- Clamps a sensor's plate anywhere along the base of a linear axis, and lets it slide when two screws are slackened.
- Base's side, with heights from its underside: a vertical face 60 mm from the middle plane, top at 39. A recess 1.5 deep runs along it from 12 to 26.5.
- The plate is 3 thick, lies on the base's side ledge at 39 and overhangs to 75 from the middle plane.
- The plate has two M3 clearance holes, 16 apart along the base: one 69.5 and one 63 from the middle plane. Turned over, the plate has them the other way round, and the jaw must suit both.
- Screws are reached from above only.
- Load: a tug on the sensor's lead, or a knock from a sleeve.
- Yearly need: 1,500.

The recess gives an edge to pull against, so the jaw is a hook. Its tip reaches 1.4 mm under the recess's upper edge. At the other end a heel, 2 mm wide, bears on the plate's underside near its outer edge. Between them the jaw stays 0.8 mm clear of the plate, so tightening the screws pulls the hook up and the plate down on the base.

How the pull divides depends on where a screw stands. At 69.5 only about 30% of it reaches the hook. At 63, 3.7 mm from the hook, it is 75%, so that screw does most of the holding.

Four M3 threads, two in each row, serve the plate either way up.

The section is the same all along, so the jaw is a 27 mm slice of 6063 extrusion. Only the threads are machined.

The part in FreeCAD (millimetres):

```python
"""Sensor jaw. Its four threads serve a plate either way round."""

import FreeCAD as App
import Part
from FreeCAD import Vector

PITCH = {2.5: 0.45, 3: 0.5, 4: 0.7, 5: 0.8, 6: 1}
TAP_DRILL = {2.5: 2.05, 3: 2.5, 4: 3.3, 5: 4.2, 6: 5}
BASE_W = 120
LEDGE_Z = 39
RECESS_Z, RECESS_DEPTH = (12, 26.5), 1.5  # along each side; the sensor jaws hook under its top edge
SENSOR_PLATE_Y = (-75, -49)
JAW_L = 27
JAW_HEEL = 2
JAW_HOOK = 2
JAW_GAP = 0.8
JAW_THREAD = 8
JAW_SCREW_X, JAW_SCREW_Y, HOOK_SCREW_Y = 8, -69.5, -63  # x from the jaw's middle, y from the base's middle plane; HOOK_SCREW_Y is the row close to the hook
SIDES = (-1, 1)


def hole(shape, at, d, depth):
    return shape.cut(Part.makeCylinder(d / 2, depth, at - Vector(0, 0, depth)))


def drilled_depth(m, thread):
    return thread + 3 * PITCH[m]


def tapped(shape, at, m, thread):
    shape = hole(shape, at, m, thread)
    return hole(shape, at, TAP_DRILL[m], drilled_depth(m, thread))


JAW_HOLES = [(end * JAW_SCREW_X, y) for end in SIDES for y in (JAW_SCREW_Y, HOOK_SCREW_Y)]


def jaw_outline():
    """The section (y, z) of a sensor jaw: its heel bears on the plate, its hook under the ledge."""
    outer, wall, low = SENSOR_PLATE_Y[0], -BASE_W / 2 - 0.1, RECESS_Z[1] - JAW_HOOK
    tip = wall + RECESS_DEPTH
    return [(outer, LEDGE_Z), (outer, LEDGE_Z - 3), (wall - JAW_HOOK, low), (tip, low), (tip, RECESS_Z[1]), (wall, RECESS_Z[1]),
            (wall, LEDGE_Z - JAW_GAP), (outer + JAW_HEEL, LEDGE_Z - JAW_GAP), (outer + JAW_HEEL, LEDGE_Z)]


points = [Vector(-JAW_L / 2, y, z) for y, z in jaw_outline()]
jaw = Part.Face(Part.makePolygon(points + points[:1])).extrude(Vector(JAW_L, 0, 0))
for x, y in JAW_HOLES:
    jaw = tapped(jaw, Vector(x, y, LEDGE_Z - JAW_GAP), 3, JAW_THREAD)

result = jaw
Part.show(result)
```
